The shaft of a servo motor turns at up to 4,000 rpm with 7.2 N m peaks, while a belt pulls with 450 N at 20 mm ahead of the mounting plane. Ahead of that plane the customer needs 19 j6 by 40 mm, a 6 x 6 x 25 key centred at 20 mm and an M6 thread. Behind it come a 20 mm bore bearing from 3 to 17 mm, held in front by a 1.2 mm circlip; a rotor core with end plates from 33.6 to 88.2 mm, bore 24, with a tab 4 wide and 1.5 high in line with the key; a 15 mm bore bearing from 112.6 to 123.6 mm; and an encoder hub, bored 10 mm with a flat 4 mm from its axis, seating at 139.3 mm under an M4 screw, with a shim between it and the shaft's end, 0.5 mm thick as drawn and 0 to 1 mm as measured. 6,000 a year.

Between bearings 108 mm apart, the belt's pull stresses the shaft most beside the front one: 12.9 N m on 19.4 mm, or 18 MPa. Plain C45 bar is ample; what matters is that all the seats run true. I turn it, then grind the journals between centres that are cut into both threaded ends.

A 27 mm collar separates the front bearing from the rotor and stops both. The bearing is trapped between it and the circlip, whose groove is 1.3 mm wide. The journal's press fit keeps the shaft from moving in the bearing; should it slip, the shaft can shift by 0.1 mm at nominal sizes; a bearing at its least width, 13.88 mm, makes that 0.22 mm, and the tolerances of groove and circlip add to it. The core's seat is knurled to 24.06 mm and grips a 24 mm bore; a way 4.1 mm wide takes the tab.

Key, tab and encoder flat all lie on one side and are milled in one holding, since their angles tie the encoder to the magnets. On the key, 7.2 N m makes 758 N, about 15 MPa on the keyway's side. Narrow reliefs let the grinding wheel run out at both bearing shoulders.

CAD program (build123d, mm):

```python
"""Shaft. z = 0 is the shoulder, level with the flange face."""

import math
from build123d import *

FRONT_L = 35.5
STACK_L = 50.8
STACK_END = -FRONT_L - STACK_L
CAST_R = 2
LEAD_IN = 0.5
DRILL_POINT = 140
TAPS = {2.5: 0.45, 3: 0.5, 4: 0.7, 5: 0.8, 6: 1.0}  # thread: pitch
FRONT_FLOOR = 3
FRONT_BEARING = (20, 28.6, 29.2, 47, 14)  # 6204: bore, inner ring, gap, outside, width
FRONT_BEARING_END = -FRONT_FLOOR - FRONT_BEARING[4]
WALL_AT = 39
REAR_BEARING = (15, 21.4, 22, 35, 11)  # 6202
WAVE_H = 1.7
REAR_BEARING_END = STACK_END - WALL_AT + WAVE_H
ENCODER_AT = 44.5
CORE_BORE = 24
BALANCE_T = 1.9
END_D, END_L = 19, 40  # IEC 60072 shaft end, 19 j6 x 40
JOURNAL_OVER = 0.005  # the journals are pressed into the bearings' bores
FRONT_JOURNAL_D, REAR_JOURNAL_D = FRONT_BEARING[0] + JOURNAL_OVER, REAR_BEARING[0] + JOURNAL_OVER
END_THREAD, END_CENTRE_D = (6, 17, 20), 9
KEY_L = 25
KEY_DEEP = 3.5
KEY_AT = 20
KEYWAY_W = 5.97  # 6 P9
CLIP_GROOVE_D = 19
CLIP_GROOVE_W = 1.3
COLLAR_D, COLLAR_END = 27, -FRONT_L + BALANCE_T
SEAT_D, SEAT_END = 24.06, -90  # knurled, 0.06 over the core's bore
TAB_WAY_W, TAB_WAY_DEEP, TAB_WAY_END = 4.1, 1.7, COLLAR_END - 0.1  # clocks the packs, in line with the key
NECK_D = 20
JOURNAL_END = -125
RELIEF_W, RELIEF_DEEP = 2, 0.3  # for the grinding wheel
STUB_D, STUB_IN = 10, 8.5  # enters the encoder's hub
STUB_FLAT, STUB_FLAT_L = 4, 9  # clocks the commutation tracks to the magnets within 2 degrees, and holds the hub against its screw
SHIM = (8, 4.1, 0.5)  # DIN 988; 0 to 1 thick as measured, it takes up the +-0.35 of stack, housings, bearing and shaft and sets the disc's gap
SHAFT_END = STACK_END - ENCODER_AT - STUB_IN + SHIM[2]
STUB_THREAD, STUB_CENTRE_D = (4, 10, 12.5), 5.5
TOP = (Align.CENTER, Align.CENTER, Align.MAX)


def slope(degrees):
    return math.tan(math.radians(degrees))


def section(points, rounds=(), radius=CAST_R):
    """A half section (radius, z) to revolve about z; the corners whose numbers are in rounds are filleted."""
    with BuildSketch(Plane.XZ) as half:
        Polygon(*points, align=None)
        if rounds:
            fillet([v for v in half.vertices() if any(math.dist((v.X, v.Y), points[k]) < 1e-6 for k in rounds)], radius)
    return half.sketch


def drilled(d, deep):
    """A blind hole down from z = 0, with the drill's point."""
    with BuildPart() as hole:
        revolve(section([(0, 0), (d / 2, 0), (d / 2, -deep), (0, -deep - d / 2 / slope(DRILL_POINT / 2))]), Axis.Z)
    return hole.part


def tapped(size, threaded, deep):
    with BuildPart() as hole:
        add(drilled(size - TAPS[size], deep))
        Cylinder(size / 2, threaded, align=TOP)
    return hole.part


def shaft_outline():
    """The turned profile (radius, z), from the tip to the encoder's end."""
    end, front, rear = END_D / 2, FRONT_JOURNAL_D / 2, REAR_JOURNAL_D / 2
    groove, shoulder = CLIP_GROOVE_W - FRONT_FLOOR, REAR_BEARING_END + REAR_BEARING[4]
    return [
        (end - 1, END_L), (end, END_L - 1), (end, 0), (front - 0.2, 0), (front, -0.2),
        (front, groove), (CLIP_GROOVE_D / 2, groove), (CLIP_GROOVE_D / 2, -FRONT_FLOOR), (front, -FRONT_FLOOR),
        (front, FRONT_BEARING_END + RELIEF_W), (front - RELIEF_DEEP, FRONT_BEARING_END + RELIEF_W), (front - RELIEF_DEEP, FRONT_BEARING_END),
        (COLLAR_D / 2 - LEAD_IN, FRONT_BEARING_END), (COLLAR_D / 2, FRONT_BEARING_END - LEAD_IN), (COLLAR_D / 2, COLLAR_END),
        (SEAT_D / 2, COLLAR_END), (SEAT_D / 2, SEAT_END + 1), (SEAT_D / 2 - LEAD_IN, SEAT_END), (NECK_D / 2, SEAT_END),
        (NECK_D / 2, shoulder), (rear - RELIEF_DEEP, shoulder), (rear - RELIEF_DEEP, shoulder - RELIEF_W), (rear, shoulder - RELIEF_W),
        (rear, JOURNAL_END + LEAD_IN), (rear - LEAD_IN, JOURNAL_END), (STUB_D / 2, JOURNAL_END),
        (STUB_D / 2, SHAFT_END + LEAD_IN), (STUB_D / 2 - LEAD_IN, SHAFT_END)]


with BuildPart() as shaft:
    revolve(section([(0, END_L), *shaft_outline(), (0, SHAFT_END)]), Axis.Z)
    for place, thread, centre in ((Pos(0, 0, END_L), END_THREAD, END_CENTRE_D), (Pos(0, 0, SHAFT_END) * Rot(180, 0, 0), STUB_THREAD, STUB_CENTRE_D)):
        with Locations(place):
            add(tapped(*thread), mode=Mode.SUBTRACT)
            Cone(0, centre / 2, centre / 2 / slope(30), align=TOP, mode=Mode.SUBTRACT)  # 60 degree centre
    with BuildSketch(Plane.ZX.offset(END_D / 2)):
        with Locations((KEY_AT, 0)):
            SlotOverall(KEY_L, KEYWAY_W)
    extrude(amount=-KEY_DEEP, mode=Mode.SUBTRACT)
    with BuildSketch(Plane.ZX.offset(CORE_BORE / 2 - TAB_WAY_DEEP)):
        with Locations((TAB_WAY_END, 0)):
            SlotOverall(TAB_WAY_END - SEAT_END + TAB_WAY_W, TAB_WAY_W, align=(Align.MAX, Align.CENTER))
    extrude(amount=2 * TAB_WAY_DEEP, mode=Mode.SUBTRACT)
    with Locations((0, STUB_FLAT, SHAFT_END)):
        Box(STUB_D, STUB_D, STUB_FLAT_L, align=(Align.CENTER, Align.MIN, Align.MIN), mode=Mode.SUBTRACT)

result = shaft.part
```
